In the tip of a robot's forearm this pulley turns the open input of the wrist's reducer, at up to 5,000 rpm and 0.36 N m, and carries that input on two 6 x 13 x 5 mm ball bearings, which sit on a fixed-length post in its middle. Upward from the input's end face (26 mm outside, four M3 threads on a 20 mm circle), the bearings lie from 2.5 to 12.5 mm, a 9 mm wide HTD 3M belt for 32 teeth runs at 7 mm, and a lid begins at 20.3 mm; downward, the reducer's seal begins at 5 mm. The post is 12 mm thick up to 1 mm below the end face, tapers from there to 8 mm at 1 mm above it, and stays so up to the bearings; 300 pulleys are needed a year.

Teeth, screws and bearings must share a rim of only 14.9 mm radius. The screws go down through the body, between bearings and teeth. Their 3.4 mm holes leave 1.5 mm of metal to the retaining ring's groove and 1.9 mm to the tooth roots. Such walls round a press fit call for steel, so I take C45.

It is turned from both ends, the grooves are drilled before the rim is milled open, and the 12.985 mm seat is ground. A shoulder with an 11 mm bore stops the bearings and clears the post.

Below, the pulley fits 2.5 mm over the 26 mm input, and a flange of 34 mm diameter keeps the belt from dropping. Above the teeth the neck is 26.6 mm across, so the belt slips on from the top. The screw heads end 17.5 mm up, 2.8 mm under the lid.

The part in CadQuery (millimetres):

```python
"""Tip pulley."""

import math
import cadquery as cq

CLEAR_M3 = 3.4
LEAD_IN = 0.5
BEARING_686_H = 5

# a light spiral retaining ring: its groove's diameter and width, its own section
RETAINER_GROOVE, RETAINER_WIDTH, RETAINER_WALL = 13.6, 0.5, 1.1

ELBOW_GEAR_OUT_Z = 17  # size 17, short
WRIST_GEAR_IN_D, WRIST_GEAR_IN_Z, WRIST_GEAR_IN_PCD, WRIST_GEAR_IN_SCREWS = 26, -19.5, 20, 4  # size 14, short

# HTD 3M belt
BELT_PITCH, BELT_LAND, BELT_GROOVE, BELT_SUNK, BELT_FACE, BELT_FLANGE = 3, 0.381, 1.9, 0.33, 10.3, 1.2
MOUTH_D = 2.5
MOUTH_OUT = 0.65

ELBOW_Z = 352
ELBOW_OUT = ELBOW_Z - ELBOW_GEAR_OUT_Z
TIP_SEAT = 12.985
SPACER_H = 2.5
PULLEY_HALF, ROOT_BEARING_Z = BELT_FACE / 2 + BELT_FLANGE, ELBOW_OUT - 5.1
FORE_BELT_Z = ROOT_BEARING_Z - 2 * SPACER_H - PULLEY_HALF
WRIST_Z = 292
WRIST_IN = WRIST_Z - WRIST_GEAR_IN_Z
TIP_TEETH = 32
TIP_LOW, TIP_TOP, TIP_SEAT_Z, TIP_FLANGE, TIP_NECK = -2.5, 14.5, 2.5, 17, 13.3  # the pulley's faces and its bearings' shoulder; the radii below and above its teeth
TIP_TEETH_Z = [FORE_BELT_Z + side * BELT_FACE / 2 - WRIST_IN for side in (-1, 1)]
TIP_RETAINER_Z = TIP_SEAT_Z + 2 * BEARING_686_H

low, top, seat = TIP_LOW, TIP_TOP, TIP_SEAT / 2
flange, neck = TIP_TEETH_Z
register = WRIST_GEAR_IN_D / 2
rim = BELT_PITCH * TIP_TEETH / math.tau - BELT_LAND

pulley = (
    cq.Workplane("XZ")
    .polyline([
        (register + LEAD_IN, low), (TIP_FLANGE, low), (TIP_FLANGE, flange), (rim, flange),
        (rim, neck), (TIP_NECK, neck), (TIP_NECK, top), (seat + 0.3, top), (seat, top - 0.3),
        (seat, TIP_SEAT_Z), (5.5, TIP_SEAT_Z), (5.5, 0), (register, 0), (register, low + LEAD_IN),
    ])
    .close()
    .revolve(360, (0, 0), (0, 1))
)

# The retaining ring's groove
retainer_groove = (
    cq.Workplane("XY", origin=(0, 0, TIP_RETAINER_Z))
    .circle(RETAINER_GROOVE / 2)
    .circle(RETAINER_GROOVE / 2 - RETAINER_WALL)
    .extrude(RETAINER_WIDTH)
)
pulley = pulley.cut(retainer_groove)

# Cuts the belt's grooves, and eases their mouths, so that no edge bites the belt.
for d, r in ((BELT_GROOVE, rim - BELT_SUNK), (MOUTH_D, rim + MOUTH_OUT)):
    cutters = (
        cq.Workplane("XY", origin=(0, 0, flange))
        .polarArray(r, 0, 360, TIP_TEETH)
        .circle(d / 2)
        .extrude(neck - flange)
    )
    pulley = pulley.cut(cutters)

# Screw holes to the wrist gear
screw_holes = (
    cq.Workplane("XY", origin=(0, 0, -0.5))
    .polarArray(WRIST_GEAR_IN_PCD / 2, 0, 360, WRIST_GEAR_IN_SCREWS)
    .circle(CLEAR_M3 / 2)
    .extrude(TIP_TOP + 1)
)
pulley = pulley.cut(screw_holes)

result = pulley
```
